- Lever on a breaker's 30 mm main shaft, needed in two places. The shaft turns 40°.
- Front, one lever: swings from 20° above level (open) to 20° below (closed). Closing, it pushes an 8 mm upright bolt down 7 mm. The bolt stands 34.5 mm in front of the shaft's axis, its top 15.3 mm below it.
- Opening, the same lever lifts a block's round foot of 6 mm radius, from 26.9 mm in front and 23.7 mm above the axis to 38 and 27.8 mm.
- Rear, two levers: they hold a 10 mm pin, 36 mm from the axis, with an 8.6 mm wide roller between them. It lands on an oil damper of 5 mm stroke. Opening sets at most 38 J free.
- The works' jig for this shaft holds each of these levers by a pin, 36 mm from the axis.
- 3,600 a year; 10,000 operations each.

One outline serves both places: the rear pair is the front arm turned over. That makes one laser-cut part instead of two, in S355 because it is welded to the shaft.

The two flanks differ. The lower one runs parallel to the centreline, 10 mm from it. When the arm reaches the bolt it has dipped 8.5°, so this flank rises toward the hub and the round tip does the pushing. A flank tapered like the upper one would still slope down there and catch the bolt's edge. The upper flank does taper, from the hub's 21 mm radius to the tip's 10 mm. It picks up the block's foot about 10° before the shaft is fully open.

The damper sets the strength. If all 38 J went into its 5 mm stroke, that would be 7.6 kN, or 3.8 kN an arm. Just past the hub the 6 mm plate is 25 mm high and sees about 90 MPa. A 3 mm radius eases that corner.

The 10.2 mm hole takes the roller's pin, or only the jig's.

The model, in OpenSCAD:

```openscad
// Striker arm. One lifts the closing block with its tapered flank, and presses the catch bolt with its tip; two, turned over, carry the damper's roller. The slim flank clears bolt and damper.
// Drawn level, along +y from the shaft's axis, with the slim flank up; in the breaker that flank is the lower one in both places.

$fn = 96;

MAIN_D = 30;
ARM_T = 6;
ARM_R = 36;
ARM_TIP_R = 10;
HUB_R = 21;
STRIKER_HOLE = 10.2;
FILLET_R = 3;

// The outline that wraps the hub and the tip.
module lever_outline() {
    hull() {
        circle(HUB_R);
        translate([ARM_R, 0]) circle(ARM_TIP_R);
    }
}

module face() {
    difference() {
        // Rounds the inner corner between the hub and the slim flank.
        offset(r = -FILLET_R) offset(delta = FILLET_R)
            union() {
                difference() {
                    lever_outline();
                    translate([0, ARM_TIP_R]) square([2 * ARM_R, HUB_R - ARM_TIP_R]);
                }
                circle(HUB_R);
            }
        circle(d = MAIN_D + 0.1);
        translate([ARM_R, 0]) circle(d = STRIKER_HOLE);
    }
}

rotate([90, 0, 90])
    linear_extrude(ARM_T, center = true)
        face();
```
